Ten 56 mm pockets at 130 mm radius, in a steel-faced rotor of 174 mm bore and 360 mm outside, pass over this part at 13.2 r/min, and it must close their lower ends against air at 0.4 MPa. It sits on a flat steel plate and is pressed with 0.45 MPa; the pockets fill from -5° to 85°, empty through a 56 mm opening at 180° and are vented at 270°, and grease rises through 5 mm holes at 93 mm radius and -36° and at 169 mm and -26°. Friction drags it with up to 1.45 kN m, the mix is abrasive, up to 7 mm may wear away, and the yearly need is 150.

A face that seals grit under grease has to give way and still resist oil, which points to NBR rubber. It is vulcanised onto its plate. Spread over the bond, the drag is only about 0.13 MPa.

The ring is 14 mm thick, so 7 mm remain when the wear is used up. With a bore of 170 mm and an outside of 364 mm, it reaches 2 mm past the rotor's steel face on both edges. The outlet hole matches the pockets at 56 mm.

A groove 7 mm wide and 3 mm deep joins the two grease holes across the pockets' track. It lies after the vent and before filling, where pockets come past without pressure to blow the grease out. Once 3 mm have worn off the groove is gone, and the holes alone feed the lands inside and outside the pockets.

The part in CadQuery (millimetres):

```python
"""Lower seal."""

from math import atan2, cos, degrees, dist, radians, sin
import cadquery as cq


def polar(r, angle):
    return r * cos(radians(angle)), r * sin(radians(angle))


RUBBER_R = 182
RUBBER_T = 14
SEAL_BORE = 170
POCKET_R = 130
POCKET_D = 56
AIR_ANGLE = 180
GREASE_FEEDS = [(93, -36), (169, -26)]
GROOVE = (7, 3)
GREASE_HOLES = [polar(*feed) for feed in GREASE_FEEDS]


def seal_plate(bore_d, r, t):
    return (
        cq.Workplane("XY")
        .circle(r)
        .circle(bore_d / 2)
        .pushPoints(GREASE_HOLES)
        .circle(5 / 2)
        .pushPoints([polar(POCKET_R, AIR_ANGLE)])
        .circle(POCKET_D / 2)
        .extrude(t)
    )


(width, depth), (inner, outer) = GROOVE, GREASE_HOLES
middle = ((inner[0] + outer[0]) / 2, (inner[1] + outer[1]) / 2)
angle = degrees(atan2(outer[1] - inner[1], outer[0] - inner[0]))
groove = (
    cq.Workplane("XY")
    .workplane(offset=RUBBER_T - depth)
    .pushPoints([middle])
    .slot2D(dist(inner, outer) + width, width, angle)
    .extrude(depth)
)

result = seal_plate(SEAL_BORE, RUBBER_R, RUBBER_T).cut(groove)
```
